This disc turns at up to 250 rpm and connects nine chambers of an orbital motor to two ports by turns, each chamber eight times a turn, at up to 210 bar. Its front runs on a plate with nine windows, 40 degrees apart, that taper from 8.6 mm wide at 40 mm radius to 5.5 at 32, with round ends. Its rim turns in a 100 mm housing bore for the first 6 mm and beyond that in a 112 mm room, which is port A; on its rear presses a plate whose ring-shaped gallery, from 27 to 35.5 mm radius, is port B. A link with 16 involute teeth (module 2.5, 25 degrees, 44.5 mm across) drives it from 9 to 21 mm behind the front face, one tooth off reverses the motor, and the housing is lowered over the disc blind. The link's rear end has a timing dimple, in line with a gap between two teeth. In line with it the disc needs a land between two slots, and the next slot counter-clockwise, seen from the rear, must open to port A. Make 3,000 a year.

Eight changes a turn to each port call for 16 slots. At 7 mm wide, with ends centred at 32 and 40 mm radius, they leave lands that just cover a window.

Every second slot must reach port A. A 10 mm hole from the rim meets it, 12 mm behind the face and so clear of the 6 mm housing land. The other eight slots meet 8.6 mm holes from the rear, at 31.2 mm radius, which open into the gallery. Slots are milled 12 mm deep in a disc of 24 mm, and the passages that lead to them are straight drillings.

The rim is 99.92 mm, for 0.08 mm of play in the bore. A 4 mm chamfer at the rear lets the housing centre the disc as it comes down.

The disc is 20MnCr5. The spline is broached first, and slots, holes and the timing dimple are placed from it. After hardening, both faces are lapped.

The model, in build123d:

```python
"""Disc valve."""

import math
from build123d import *

FIT = 0.04  # comes twice off the housing bore's diameter, to give the rim's
ROLLERS = 9
LOBES = ROLLERS - 1
SOCKET_D = 47
TEETH, MODULE, SHIFT, FLANK_ANGLE = 16, 2.5, 0.8, 25
SPLINE_ROOT = MODULE * (TEETH + 2 * SHIFT - 2.5)
SPLINE_BORE = 40
SPLINE_MAJOR = 45.5
ROOT_R = 0.5
MARK_D = 2
MARK_H = 1
MARK_R = 23
DISC_D, DISC_T, SLOT_W, SLOT_H, FEED_R, FEED_D, FEED_L = 100, 24, 7, 12, 31.2, 8.6, 18
CHANNEL_R = 40
WINDOW_R = 32
RIM_HOLE, RIM_HOLE_Z, RIM_HOLE_L = 10, 12, 14  # these open every second slot to port A; the feed holes open the others to port B
FACE_D, DISC_LEAD = 96, 4  # the sealing face; the cone by which the housing centres the disc as it is lowered
LAND_H = 0.5
DOWN = (Align.CENTER, Align.CENTER, Align.MAX)
CUT = Mode.SUBTRACT


def polar(r, degrees):
    return r * math.cos(math.radians(degrees)), r * math.sin(math.radians(degrees))


def circle_of(r, count, start=0):
    return [polar(r, start + 360 * k / count) for k in range(count)]


FEEDS = circle_of(FEED_R, LOBES, -90 / LOBES)
RIM_HOLES = [Rot(0, 0, (90 + 360 * k) / LOBES) * Location((DISC_D / 2, 0, RIM_HOLE_Z), (0, 90, 0)) for k in range(LOBES)]


def turned(*points, mode=Mode.ADD):
    """Revolves a half section of (radius, z) points; a third number is the radius of a fillet that leads to its point."""
    with BuildSketch(Plane.XZ) as half:
        with BuildLine():
            for a, b in zip(points, points[1:] + points[:1]):
                if b[2:]:
                    RadiusArc(a[:2], b[:2], b[2])
                else:
                    Line(a[:2], b)
        make_face()
    revolve(half.sketch.faces(), Axis.Z, mode=mode)


def ring(bore, d, z0, z1, mode=Mode.ADD):
    turned((bore / 2, z0), (d / 2, z0), (d / 2, z1), (bore / 2, z1), mode=mode)


def rims(part, *places):
    """The round edges at these (diameter, z)."""
    return [e for e in part.edges().filter_by(GeomType.CIRCLE) for d, z in places if abs(2 * e.radius - d) + abs(e.arc_center.Z - z) < 0.01]


def drilled(d, depth, point=140):
    """A blind hole with the drill's point, down from each current location."""
    Cylinder(d / 2, depth, align=DOWN, mode=CUT)
    with Locations((0, 0, -depth)):
        Cone(0, d / 2, d / 2 / math.tan(math.radians(point / 2)), align=DOWN, mode=CUT)


def from_rear(places, z):
    return [Location((x, y, z)) for x, y in places]


def tooth_space(play=0):
    """The space between two involute teeth of a link, along +x."""
    angle, root, out = math.radians(FLANK_ANGLE), SPLINE_ROOT / 2, SOCKET_D / 2
    width = MODULE * (math.pi / 2 - 2 * SHIFT * math.tan(angle)) + play
    left, right = [], []
    for r in (root, (root + out) / 2, out):
        roll = math.acos(MODULE * TEETH / 2 * math.cos(angle) / r)
        half = math.degrees(width / MODULE / TEETH + math.tan(roll) - roll - math.tan(angle) + angle)
        left.append(polar(r, half))
        right.append(polar(r, -half))
    with BuildSketch() as space:
        with BuildLine():
            ThreePointArc(*right)
            Line(right[2], left[2])
            ThreePointArc(*left[::-1])
            Line(left[0], right[0])
        make_face()
        fillet(space.vertices().group_by(Axis.X)[0], ROOT_R)
    return space.sketch


def spline_section():
    """The disc's splined hole."""
    tooth = tooth_space()
    with BuildSketch() as section:
        Circle(SPLINE_MAJOR / 2)
        with PolarLocations(0, TEETH):
            add(tooth, mode=CUT)
        Circle(SPLINE_BORE / 2)
        fillet(section.vertices().sort_by_distance((0, 0, 0))[-2 * TEETH:], ROOT_R)
    return section.sketch


def radial_slot(inner, outer, width):
    with BuildSketch() as slot:
        SlotCenterPoint(((inner + outer) / 2, 0), (outer, 0), width)
    return slot.sketch


slot, journal = radial_slot(WINDOW_R, CHANNEL_R, SLOT_W), DISC_D - 2 * FIT
with BuildPart() as disc:
    ring(0, FACE_D, 0, LAND_H)
    ring(0, journal, LAND_H, DISC_T)
    chamfer(rims(disc, (journal, DISC_T)), DISC_LEAD)
    extrude(spline_section(), DISC_T, mode=CUT)
    with BuildSketch():
        with PolarLocations(0, 2 * LOBES, 90 / LOBES):
            add(slot)
    extrude(amount=SLOT_H, mode=CUT)
    with Locations(RIM_HOLES):
        drilled(RIM_HOLE, RIM_HOLE_L, 118)
    with Locations(from_rear(FEEDS, DISC_T)):
        drilled(FEED_D, FEED_L)
    with Locations((MARK_R, 0, DISC_T)):
        drilled(MARK_D, MARK_H)

result = disc.part
```
